- Holds a small soft tyre on an upright spindle. Two such wheels, back to back, make one roller that draws in table tennis balls; the rover has four rollers. Eight hubs a year.
- Datum: the plane where the two wheels meet, z = 0. The tyre reaches to z = 14 mm.
- Tyre: 30.4 mm across. Both beads are 2.0 mm wide, start 1.4 mm in from the sides and measure 18.5 mm across inside when free. They want a stretch of 2.5 %.
- Spindle: a cross axle right through, 4.78 mm across, ribs 1.84 mm.
- At z = 15.6 mm or just beyond lies a fixed flat bar, 7.4 mm wide, or a bush. The bar passes across the turning tyre and must not touch it. The lower hubs of two rollers have neither: only their grip on the spindle keeps them up.
- Load: a ball presses with 2 N; up to 0.1 N m by hand. On the other two rollers a rubber band, wedged between the two tyres, also pulls with 5 N, which the two hubs share.
- Tyre and wheel are fitted by hand.

The fixed bar crosses the tyre's face, so something must hold the two apart. The boss does it: it stands 1.5 mm proud of the tyre and ends at z = 15.5 mm. At the other end it is flush with z = 0, where the second wheel's boss meets it.

Both beads have the same size, so the rim is a plain drum with two 19 mm seats. Each seat lies between a 0.6 mm flange and a 0.5 mm keeper, low enough to stretch the tyre over. A web 1.4 mm thick joins drum and boss; for 2 N from a ball and 2.5 N from the band it needs no ribs.

The bore grips the spindle for 8 mm round the web and is 0.26 mm a side wider beyond that, which clears the spindle even if the bore comes out 0.2 mm too tight. Two hubs have to slide along each spindle by hand, and a full-length grip would make that hard. At 0.1 N m the ribs press on the bore with a little over 1 MPa.

The hub is sintered from PA12 with its axis upright, which suits eight thin-walled pieces. The bore is to grip by 0.06 mm, but sintering holds so small a bore only to 0.1 or 0.2 mm either way: drawn to its final size, a hub might drop off its spindle or not go on at all. So the cross is drawn 0.2 mm tighter where it grips, 4.52 mm across with slots of 1.70 mm. Each bore is then eased with a needle file until the hub pushes on by hand and stays where it is put. Only the 8 mm that grip need the file.

CAD program (build123d, mm):

```python
"""Roller hub. The boss stands proud of the tyre at +Z."""

from build123d import *

PITCH = 8.0
LEAD_IN = 0.3
AXLE_D = 4.78
AXLE_RIB = 1.84
BORE_GRIP = 0.06
BORE_PLAY = 0.06
FILING = 0.2  # sintering may miss the bore by this much either way, so it is drawn tighter where it grips, and filed to fit
WEB = 1.4
ROLLER = dict(radius=15.2, width=14.0, beads=(9.5, 9.5), wall=1.0, sidewall=(0, 0.5), shoulder=1.8, tread=0.3, grooves=(-2.6, 0, 2.6), sipes=40)
FLANGE_H, FLANGE_T, FLANGE_IN = 0.6, 1.1, 0.3
BEAD_W = 2.0
HUB_WALL = 1.2
ROLLER_BOSS, ROLLER_WEB, HUB_BOSS_D = 1.5, 8.6, 7.2


def turned(*points):
    """The solid that an outline of (radius, z) points sweeps about Z."""
    with BuildPart() as part:
        with BuildSketch(Plane.XZ):
            Polygon(*points, align=None)
        revolve(axis=Axis.Z)
    return part.part


def cross_way(*levels, grip=BORE_GRIP):
    """The room for a cross axle along Z, through levels of (z, how much wider each side is than where it grips)."""
    flank = [((AXLE_RIB + BORE_PLAY - FILING) / 2 + wider, z) for z, wider in levels]
    with BuildPart() as part:
        with BuildSketch(Plane.XZ):
            Polygon(*flank, *[(-x, z) for x, z in reversed(flank)], align=None)
        add(extrude(amount=PITCH / 2, both=True), rotation=(0, 0, 90))
        add(turned((0, levels[0][0]), *[((AXLE_D - grip - FILING) / 2 + wider, z) for z, wider in levels], (0, levels[-1][0])), mode=Mode.INTERSECT)
    return part.part


def long_cross_bore(low, seat, high):
    """A cross bore that grips for one pitch round z = seat, and is clear of the axle from there to a lead-in at each face."""
    start, end, ease = seat - PITCH / 2, seat + PITCH / 2, BORE_GRIP + FILING
    return cross_way((low, ease + LEAD_IN), (low + LEAD_IN, ease), (start - LEAD_IN, ease), (start, 0), (end, 0), (end + LEAD_IN, ease), (high - LEAD_IN, ease), (high, ease + LEAD_IN))


def bead_seat(seat, z):
    """Flange, seat and keeper of one bead, from the wheel's side inward."""
    start, end = FLANGE_IN + FLANGE_T, FLANGE_IN + FLANGE_T + BEAD_W
    return [(seat + FLANGE_H, z(FLANGE_IN)), (seat + FLANGE_H, z(start)), (seat, z(start)), (seat, z(end)), (seat + 0.5, z(end)), (seat + 0.5, z(end + 1)), (seat, z(end + 1.5))]


seat, width = ROLLER["beads"][0], ROLLER["width"]
dish, low, high = seat - HUB_WALL, ROLLER_WEB, ROLLER_WEB + WEB
with BuildPart() as part:
    add(turned(*bead_seat(seat, lambda z: z), *reversed(bead_seat(seat, lambda z: width - z)), (dish + 0.8, width - FLANGE_IN), (dish, width - 1.5), (dish - 0.1, high),
               (HUB_BOSS_D / 2, high), (HUB_BOSS_D / 2 - 0.1, width + ROLLER_BOSS), (0, width + ROLLER_BOSS), (0, 0), (HUB_BOSS_D / 2 - 0.1, 0),
               (HUB_BOSS_D / 2, low), (dish - 0.1, low), (dish, FLANGE_IN)))
    add(long_cross_bore(0, ROLLER_WEB + WEB / 2, width + ROLLER_BOSS), mode=Mode.SUBTRACT)

result = part.part
```
